Datum: the plate's top face and central axis.
- Job: the lower deck of a 1.4 kg gripper, joining its posts, its servo and its mount.
- Four posts, 14 mm across, stand on a 212 mm circle at -25 degrees and every 90 from there. Their ends lie 1 mm above the datum and have M4 threads 12 mm deep.
- A servo bracket at -161 degrees, centred 62.75 mm out, has four M3 threads, 30 mm apart radially and 33 mm across. It must slide 6 mm inward and 1.5 mm outward, and be clamped from below.
- Below, a stand or test frame up to 80 mm across is held by four M4 screws on a 50 mm circle. The stand has a recess 64.4 mm across and 4 mm deep.
- Load: the gripper and 0.3 kg, upright or hanging, about 17 N.
- With the mount off, it should stand on a bench by itself.
- Five a year, for dry rooms.

At 17 N the plate is lightly loaded, so the interfaces shape it. One powder-printed nylon piece can grow sockets on both faces of a thin disc. Milling would cut them from a block over 30 mm thick.

The disc is 232 mm across and 4 mm thick, just enough to surround the posts. Each post stands in a socket 14.3 mm wide and 14 mm deep, which holds it square while its screw is tightened. Under each socket a foot reaches 12 mm below the disc and hides the screw's head. The feet are the lowest points, so the plate stands on them when the mount is off.

A 64 mm ring, 4 mm high, centres the stand. It also gives depth for M4 inserts: the holes go 6.8 mm into 8 mm and don't break through.

Four slots with 7.5 mm between end centres give the servo bracket its whole way.

CAD program (build123d, mm):

```python
"""Base plate. Its origin is the middle of its top."""

from build123d import *

UP = (Align.CENTER, Align.CENTER, Align.MIN)
DOWN = (Align.CENTER, Align.CENTER, Align.MAX)
CUT = Mode.SUBTRACT
M3_CLEAR = 3.4
M4_CLEAR = 4.5
M4_INSERT_D, M4_INSERT_L = 5, 6
LEAD_IN = 0.4
STAND_SCREW_R = 25
SPIGOT_D, SPIGOT_H = 64, 4
BASE_D, BASE_T = 232, 4
SOCKET_D, SOCKET_H, SOCKET_FLOOR, FOOT_H = 18, 15, 1, 12
FOOT_SEAT = 6  # of the screw's head, under the top of the plate
POST_D = 14
POST_R = 106
POST_ANGLE = -25
POSTS = 4
POST_PLAY = 0.3
SERVO_ANGLE, SERVO_R = -161, 73
SERVO_L = 40.5
SERVO_NOSE = 10
SERVO_MID = SERVO_R + SERVO_NOSE - SERVO_L / 2
SERVO_FOOT_HOLES = (30, 33)
BELT_IN, BELT_OUT = 6, 1.5  # how far the servo's bracket slides: inward to slip its drive belt on, outward to tighten it


def circles(part, d):
    return part.edges().filter_by(GeomType.CIRCLE).filter_by(lambda edge: abs(2 * edge.radius - d) < 0.001)


with BuildPart() as part:
    Cylinder(BASE_D / 2, BASE_T, align=DOWN)
    fillet(part.edges().filter_by(GeomType.CIRCLE), 1)
    with PolarLocations(POST_R, POSTS, POST_ANGLE):
        Cylinder(SOCKET_D / 2, SOCKET_H, align=UP)
        Cylinder(SOCKET_D / 2, BASE_T + FOOT_H, align=DOWN)
        with Locations((0, 0, SOCKET_FLOOR)):
            Cylinder((POST_D + POST_PLAY) / 2, SOCKET_H, align=UP, mode=CUT)
        with Locations((0, 0, -FOOT_SEAT)):
            Cylinder(8 / 2, FOOT_H, align=DOWN, mode=CUT)
            Cylinder(M4_CLEAR / 2, SOCKET_H, align=UP, mode=CUT)
    chamfer(circles(part, POST_D + POST_PLAY).group_by(Axis.Z)[-1] + circles(part, SOCKET_D).group_by(Axis.Z)[0], LEAD_IN)
    with Locations((0, 0, -BASE_T)):  # centres it on the stand
        Cylinder(SPIGOT_D / 2, SPIGOT_H, align=DOWN)
        Cylinder(STAND_SCREW_R - 7, SPIGOT_H, align=DOWN, mode=CUT)
    with Locations((0, 0, -BASE_T - SPIGOT_H)), PolarLocations(STAND_SCREW_R, 4, 45):
        Cylinder(M4_INSERT_D / 2, M4_INSERT_L + 0.8, align=UP, mode=CUT)
    # The servo's bracket is screwed from below, through slots that tension the belt
    with BuildSketch(), Locations(Rot(0, 0, SERVO_ANGLE) * Pos(SERVO_MID + (BELT_OUT - BELT_IN) / 2, 0)), GridLocations(*SERVO_FOOT_HOLES, 2, 2):
        SlotCenterToCenter(BELT_IN + BELT_OUT, M3_CLEAR)
    extrude(amount=-BASE_T, mode=CUT)

result = part.part
```
